A stowed solar wing on an exhibit wants to spring open with about 10 N. We need a finger-operated catch that holds it by the edge of its outermost panel.

Datum is the catch's pivot, an M6 bolt parallel to the wall and 24 mm out from it. A wave washer under the bolt's head gives the catch some friction, so that it stays where a finger leaves it. The panel's outer face lies 197 mm further out than the pivot, and its edge passes 12 mm to one side of it. Square to the wall, the catch must reach past that edge and over the face. When not in use it swings in and lies along the wall, in a 36 mm high band between two polished mirrors that it may not scratch. Visitors see it from below. Four are needed each year.

The load is small, so reach and parking shape this piece. I laser cut it from 6 mm 6061-T6 plate, drill the pivot hole to 6.2 mm for a close fit on the bolt, tumble the edges and paint it.

The arm is 16 mm wide, which leaves 4 mm to the panel's edge. The nose begins 197.2 mm from the pivot, just beyond the panel's face, so it slips over without force. It reaches 24 mm to the side and covers 12 mm of the panel.

The panel pushes beside the pivot, not in line with it, so its 10 N tries to swing the hook off, with up to 10 x 24 = 240 N mm. Only friction resists. Dry paint, at about 0.2, gives 0.2 x 10 x 197 = 394 N mm at the nose, and the wave washer adds a little. That holds, but below 24 / 197 = 0.12 the nose could slip, so keep grease and wax off it.

The same 24 mm serves for parking: the nose comes to rest on the wall and keeps the arm parallel to it. Flat plate lies only 6 mm high in the dark band, away from the mirrors.

With 10 N on the nose, the arm sees about 1 MPa. The thickness is for a firm feel in the hand.

CAD program (CadQuery, mm):

```python
"""Hook. Holds the stowed wing by the edge of its last panel, against 10 N from all its springs; a finger swings it aside. x runs out of the wall."""

from math import cos, radians
import cadquery as cq

HOOK_W = 16
HOOK_T = 6
HOOK_NOSE = 24
HOOK_HOLE = 6.2
ROOT_OUT = 60
DROOP = 2.5
PANELS = 4
CORE_T = 25
SKIN_T = 0.3
LEAF_DROP = 16
FIRST_DROP = 36

HOOK_X = HOOK_NOSE + 0.05
STACK_H = ROOT_OUT + (FIRST_DROP + (2 * PANELS - 1) * LEAF_DROP + CORE_T / 2 + SKIN_T) / cos(radians(DROOP))  # from the wall to the stowed wing's outer face

length = round(STACK_H - HOOK_X + 0.3, 1)
hook = (
    cq.Workplane("XY")
    .moveTo(0, HOOK_W / 2)
    .lineTo(length + HOOK_W, HOOK_W / 2)
    .lineTo(length + HOOK_W, -HOOK_NOSE)
    .lineTo(length, -HOOK_NOSE)
    .lineTo(length, -HOOK_W / 2)
    .lineTo(0, -HOOK_W / 2)
    .threePointArc((-HOOK_W / 2, 0), (0, HOOK_W / 2))
    .close()
    .extrude(HOOK_T)
    .edges("|Z")
    .filter(lambda corner: corner.Center().x > length / 2)
    .fillet(2)
)
hook = hook.cut(cq.Workplane("XY").circle(HOOK_HOLE / 2).extrude(HOOK_T))

result = hook
```
